Rubble falls on the turret of a demolition robot, and this sheet roofs the valves on its left side; 60 are needed a year. From the slew axis, with x forward, y left and heights from the floor, its outer edge is welded to a 12.7 mm round bar whose top is at 627 mm: the bar's centreline runs straight at x = ±224.7, round corners of radius 14.3 and along an arc of radius 253.7 about (0, -20). The roof rests on two posts with M6 threads at (±196, 106), tops at 624.7 mm, and must also close the side toward the arm, whose parts reach out to y = 69, as far down as the hoses and cables allow, which pass through that side below 525 mm; the valves' tops lie at 556 mm; a lamp with an M6 thread stands at (74, 114), and its lead comes up through a 14 mm grommet at (36, 114), under a hood that is welded on the roof between x = -12 and 93 and between y = 89 and 139.

A roof and a wall toward the arm can be one sheet with one bend. I use DC01, 2.28 mm thick, laser cut and folded.

The inner edge is bent down 70 mm at y = 75, with an inside radius equal to the sheet. It keeps 6 mm from the arm's parts, closes the side down to 557 mm and stiffens the long straight edge where no bar supports it. The valves' tops lie 1 mm lower, so the flange keeps rubble from flying in over them but does not cover their sides. That misses the need, as 557 - 525 = 32 mm above the hoses and cables stays open. The flange must be bent down 95 mm instead of 70: it then ends at 532 mm, 7 mm above them, and covers the plugs of the valves' coils, which lie above 540 mm. Below that the side must stay open for the hoses.

The posts fix the sheet's height: its underside lies at 624.7 mm, which brings its top flush with the bar's. At that level the bar is narrower than at its middle, so the sheet's edge is cut 11.2 mm inside the bar's outer line. It then touches the bar all round and can be welded without a gap.

The flange is 434.6 mm long and stops short of the bar at both ends. Three 6.6 mm holes serve posts and lamp, and a 14 mm hole takes the grommet.

CAD program (CadQuery, mm):

```python
"""Left turret roof. side 1 is the left one, -1 the right one. Its inner edge is bent down; the lamp's lead passes under the hood."""

import math
import cadquery as cq

SHEET = 2.28
T6 = 6.35
CLEAR = {4: 4.5, 6: 6.6, 8: 9, 10: 11, 12: 13.5}  # clearance holes
MAIN_HOSE = 20
RIM_BAR = 12.7
SHELL_R, SHELL_OFFSET, SHELL_END, SHELL_GAP, SHELL_CORNER, SHELL_TOP = 260, 20, 231, 75, 20.6, 627
POSTS = [(x, 106) for x in (-196, 196)]
HOOD_Y = 114
LAMP_X = 74
LAMP_LEAD_X = 36
GROMMETS = {"Hose grommet": (26, T6, MAIN_HOSE + 0.4), "Lamp grommet": (14, SHEET, 8), "Blanking plug": (22, T6, 0)}  # hole, wall, bore


def turned(point, angle, origin=(0, 0)):
    """A point turned by an angle and laid off from an origin."""
    c, s = math.cos(math.radians(angle)), math.sin(math.radians(angle))
    return (origin[0] + point[0] * c - point[1] * s, origin[1] + point[0] * s + point[1] * c)


def bar_seam(d):
    """How far from a cover's outline its sheets end, where a bar of that diameter rounds the edge."""
    return d / 2 + math.sqrt(SHEET * (d - SHEET)) + 0.02


def shell_outline(plane, inset, edge):
    """The plan of one cover, closed at y = edge: a long arc between two flats."""
    end, r, big_r = SHELL_END - inset, SHELL_CORNER - inset, SHELL_R - inset
    corner, centre = (SHELL_END - SHELL_CORNER, 94.5), (0, -SHELL_OFFSET)
    # direction in which the short flat between corner and long arc faces
    angle = math.degrees(
        math.atan2(corner[1] - centre[1], corner[0]) + math.acos((big_r - r) / math.dist(corner, centre))
    )
    middle = turned((r, 0), angle / 2, corner)
    corner_end = turned((r, 0), angle, corner)
    arc_start = turned((big_r, 0), angle, centre)
    return (
        plane.moveTo(end, edge)
        .lineTo(end, corner[1])
        .threePointArc(middle, corner_end)
        .lineTo(*arc_start)
        .threePointArc((0, big_r - SHELL_OFFSET), (-arc_start[0], arc_start[1]))
        .lineTo(-corner_end[0], corner_end[1])
        .threePointArc((-middle[0], middle[1]), (-end, corner[1]))
        .lineTo(-end, edge)
        .close()
    )


side = 1

edge = SHELL_GAP + 2 * SHEET
roof = (
    shell_outline(cq.Workplane("XY", origin=(0, 0, SHELL_TOP - SHEET)), bar_seam(RIM_BAR), edge)
    .extrude(SHEET)
    .faces(">Z")
    .workplane(origin=(0, 0, SHELL_TOP))
    .pushPoints([*POSTS, (side * LAMP_X, HOOD_Y)])
    .hole(CLEAR[6])
    .pushPoints([(side * LAMP_LEAD_X, HOOD_Y)])
    .hole(GROMMETS["Lamp grommet"][0])
)

# inner edge, bent down
flange = (
    cq.Workplane("YZ")
    .moveTo(edge + 1, SHELL_TOP)
    .lineTo(edge, SHELL_TOP)
    .tangentArcPoint((SHELL_GAP, SHELL_TOP - 2 * SHEET), relative=False)
    .lineTo(SHELL_GAP, SHELL_TOP - 70)
    .lineTo(SHELL_GAP + SHEET, SHELL_TOP - 70)
    .lineTo(SHELL_GAP + SHEET, SHELL_TOP - 2 * SHEET)
    .tangentArcPoint((edge, SHELL_TOP - SHEET), relative=False)
    .lineTo(edge + 1, SHELL_TOP - SHEET)
    .close()
    .extrude(SHELL_END - RIM_BAR - 1, both=True)
)

result = roof.union(flange, clean=True)
```
